Under the tail of a small quadcopter, a 15 g battery slides out rearward through a hatch that a child opens by hand every seven minutes; the piece that closes it is needed 300,000 times a year. From its hinge axis, which lies across the craft 2.1 mm above the belly's underside, the battery's rear end is 2.5 mm behind and spans 0.9 to 9.9 mm up, and a fixed cross bar has its rear face 21 mm behind and its top 14.7 mm up, with the body's wall open behind it, 12.5 mm wide, up to 20.3 mm. The hatch's sides are 26 mm apart with 2.8 mm bearings beyond them, open at their outer ends 14.2 mm from the middle, which hinge pins reach from below through notches 3.5 mm behind the axis, 3.2 mm long and out to 15.2 mm; the swing is 100 degrees, and a connector pair of 12 x 5.9 x 3.6 mm must lie inside behind the battery.

Opening by hand many times calls for a springy latch in one piece with the door, so I mould it in ABS, with walls of 0.9 mm.

The latch is a tongue 12 mm wide that thins from 1.75 to 1.35 mm. Its barb hooks 1 mm over the cross bar, about 14 mm above the tongue's root. Opening it strains the root by 1.5 x 1.75 x 1 / 14² = 1.3%, which ABS takes repeatedly. A hook 1.8 mm high on its end gives a fingernail a hold.

Two 2.6 mm pins, 29.5 mm over their ends, form the hinge. Broad buffers on either side stop the battery 0.5 mm behind its resting place, and cheeks brace them. Between them the latch's inner face stays open to a slide in the mould. Two ribs on the floor stiffen the latch's root and carry the connector pair. A half-round recess 0.5 mm deep takes the thumb.

The model, in build123d:

```python
"""Battery door, shut, as it lies in the craft: x across, y rearward, z up. The hinge axis is at y = 16, z = 52.1."""

import functools
import math
from build123d import *

DRAFT = 0.6
SKIN = 0.7  # thickness of the craft's belly, over which the hinge pins lie
WALL = 0.9
BELLY_Z = 50
BELLY_EDGE = 2.2
BELLY_DRAFT = 3
FLOOR = BELLY_Z + SKIN
CELL, CELL_Y, CELL_Z, CELL_PLAY = (25, 42, 9), -2.5, 53, 0.5  # 3.7 V 500 mAh pouch
BAY_W, BAY_TOP = CELL[0] + 2 * CELL_PLAY, CELL_Z + CELL[2] + 0.7
HINGE_Y = 16
HINGE_PIN_D = 2.6
HINGE_PIN_L = 2
DOOR_GAP = 0.25
KNUCKLE_T = 2
HINGE_Z = FLOOR + HINGE_PIN_D / 2 + 0.1
DOOR_Y = 37.8
CHEEK_Z = 55.5
BUFFER_Z = 58.5
DOOR_RIB_X = 2.4
DOOR_RIB_Z = 52.7
THUMB_Y, THUMB_R, THUMB_DEPTH = 23, 5.5, 0.5
LINTEL_Y = (35.8, 37)
LINTEL_TOP = 66.8
LATCH_W = 12
LATCH_T = (1.7, 1.35)
LATCH_Z = 52.8
LATCH_H = 2.6
BARB = 1
NAIL_SHELF = 3.6
NAIL_HOOK = (1, 1.8)
BOARD_Z = 71.5
LOW = (Align.CENTER, Align.CENTER, Align.MIN)


def pin(d, z0, z1, draft=0, mode=Mode.ADD):
    """A round boss or hole along z, d across at z0, that widens toward z1 by its draft."""
    far = d + 2 * abs(z1 - z0) * math.tan(math.radians(draft))
    with Locations((0, 0, min(z0, z1))):
        if draft:
            Cone(*((d / 2, far / 2) if z1 > z0 else (far / 2, d / 2)), abs(z1 - z0), align=LOW, mode=mode)
        else:
            Cylinder(d / 2, abs(z1 - z0), align=LOW, mode=mode)


def block(x, y, z, draft=0, mode=Mode.ADD):
    """A block between two values each of x, y and z, at size at its first z, that widens toward the second by its draft."""
    grow = abs(z[1] - z[0]) * math.tan(math.radians(draft))
    (x0, x1), (y0, y1) = sorted(x), sorted(y)
    ends = [Wire.make_polygon([(x0 - g, y0 - g, h), (x1 + g, y0 - g, h), (x1 + g, y1 + g, h), (x0 - g, y1 + g, h)]) for g, h in zip((0, grow), z)]
    add(Solid.make_loft(ends, ruled=True) if draft else Solid.make_box(x1 - x0, y1 - y0, abs(z[1] - z[0]), Plane((x0, y0, min(z)))), mode=mode)


def prism(plane, corners, span, mode=Mode.ADD):
    """An outline in that plane, drawn out along its normal between two values."""
    face = Face(Wire.make_polygon([plane.from_local_coords((u, v, span[0])) for u, v in corners]))
    add(Solid.extrude(face, plane.z_dir * (span[1] - span[0])), mode=mode)


def about(middle, size):
    return middle - size / 2, middle + size / 2


def door_back(z, inset=0):
    """A corner on the door's back, which leans as the belly does."""
    return DOOR_Y + (z - BELLY_Z) * math.tan(math.radians(BELLY_DRAFT)) - inset, z


@functools.cache
def make_door():
    half, front, edge, gap = BAY_W / 2 - DOOR_GAP, HINGE_Y - 0.5, BAY_TOP - 0.05, LATCH_W / 2 + 0.1
    stop, low, floor = CELL_Y + CELL[1] / 2 + CELL_PLAY, CELL_Z - 0.1, BELLY_Z + WALL
    with BuildPart() as room:
        with BuildSketch(Plane.YZ) as side:
            Polygon((stop + WALL + 0.2, floor), door_back(floor, WALL), door_back(BOARD_Z, WALL), (stop + WALL - 0.05, BOARD_Z), align=None)
            fillet(side.vertices().group_by(Axis.Y)[0].sort_by(Axis.X)[-1], BELLY_EDGE - WALL)
        extrude(amount=half, both=True)
        block(about(0, 2 * (half - KNUCKLE_T)), (front - 1, stop), (floor, low))
        block(about(0, 2 * (half - WALL - 0.15)), (0, 2 * DOOR_Y), (floor, BOARD_Z), DRAFT, Mode.INTERSECT)
        for x in (DOOR_RIB_X, -DOOR_RIB_X):  # they root the latch, and the cell's plug lies on them
            block(about(x, WALL), (stop + WALL, DOOR_Y), (DOOR_RIB_Z, BELLY_Z), mode=Mode.SUBTRACT)
    with BuildPart() as door:
        with BuildSketch(Plane.YZ) as side:  # a broad buffer on either side stops the cell; the cheeks brace them
            Polygon((front, BELLY_Z), door_back(BELLY_Z), door_back(edge), door_back(edge, WALL), door_back(CHEEK_Z, WALL), (stop + 7, CHEEK_Z),
                    (stop + 1.5, BUFFER_Z), (stop + 0.07, BUFFER_Z), (stop, low), (front, low), align=None)
            fillet(side.vertices().group_by(Axis.Y)[0].sort_by(Axis.X)[-1], BELLY_EDGE)
            fillet(side.vertices().filter_by_position(Axis.Y, BUFFER_Z, BUFFER_Z).sort_by(Axis.X)[0], 0.5)
        extrude(amount=half, both=True)
        block(about(0, 2 * half), (0, 2 * DOOR_Y), (BELLY_Z, BOARD_Z), -DRAFT, Mode.INTERSECT)
        add(room.part, mode=Mode.SUBTRACT)
        block(about(0, LATCH_W + 2), about(DOOR_Y, 6), (LATCH_Z, BOARD_Z), DRAFT, Mode.SUBTRACT)
        prism(Plane.XY, [(-gap - 1.3, stop - 0.7), (gap + 1.3, stop - 0.7), (gap, stop + 0.6), (gap, stop + 3), (-gap, stop + 3), (-gap, stop + 0.6)], (DOOR_RIB_Z, BOARD_Z), Mode.SUBTRACT)
        for x in (1, -1):
            with Locations(Location((0, HINGE_Y, HINGE_Z), (0, 90 * x, 0))):
                pin(HINGE_PIN_D, half - WALL / 2, half + HINGE_PIN_L)
        with BuildPart() as latch:  # a barb over the lintel, and a hook by which a fingernail draws it off
            root, barb, shelf, lip = floor + 0.4, LINTEL_TOP + 0.05, LINTEL_TOP + LATCH_H, door_back(LINTEL_TOP + LATCH_H - NAIL_HOOK[0] - 0.1)
            end, crest = lip[0] + NAIL_SHELF, shelf + NAIL_HOOK[1]
            prism(Plane.YZ, [door_back(root, LATCH_T[0] + 0.05), door_back(root, 0.6), door_back(LATCH_Z - 0.3, 0.6), door_back(LATCH_Z - 0.3), lip, (end - 0.4, lip[1] + 0.1), (end, lip[1] + 0.5),
                             (end, crest - 0.3), (end - 0.3, crest), (end - NAIL_HOOK[0] + 0.05, crest), (end - NAIL_HOOK[0], shelf),
                             door_back(shelf, LATCH_T[1]), (LINTEL_Y[1] - BARB, barb + 0.4), (LINTEL_Y[1] - BARB, barb), door_back(barb, LATCH_T[1]),
                             door_back(DOOR_RIB_Z + 1, LATCH_T[0] + 0.05)], about(0, LATCH_W))
            block(about(0, LATCH_W), (0, 2 * DOOR_Y), (BELLY_Z, BOARD_Z), -DRAFT, Mode.INTERSECT)
        block(about(0, LATCH_W - 0.2), (DOOR_Y - LATCH_T[0], DOOR_Y - WALL), (floor - 0.2, root + 0.2))
        for mode, grow in ((Mode.ADD, WALL), (Mode.SUBTRACT, 0)):  # thumb recess
            with BuildSketch(Plane.XY.offset(BELLY_Z)):
                with Locations((0, THUMB_Y)):
                    Circle(THUMB_R + grow)
                split(bisect_by=Plane.ZX.offset(THUMB_Y - grow))
            extrude(amount=THUMB_DEPTH + grow, mode=mode)
    return door.part


result = make_door()
```
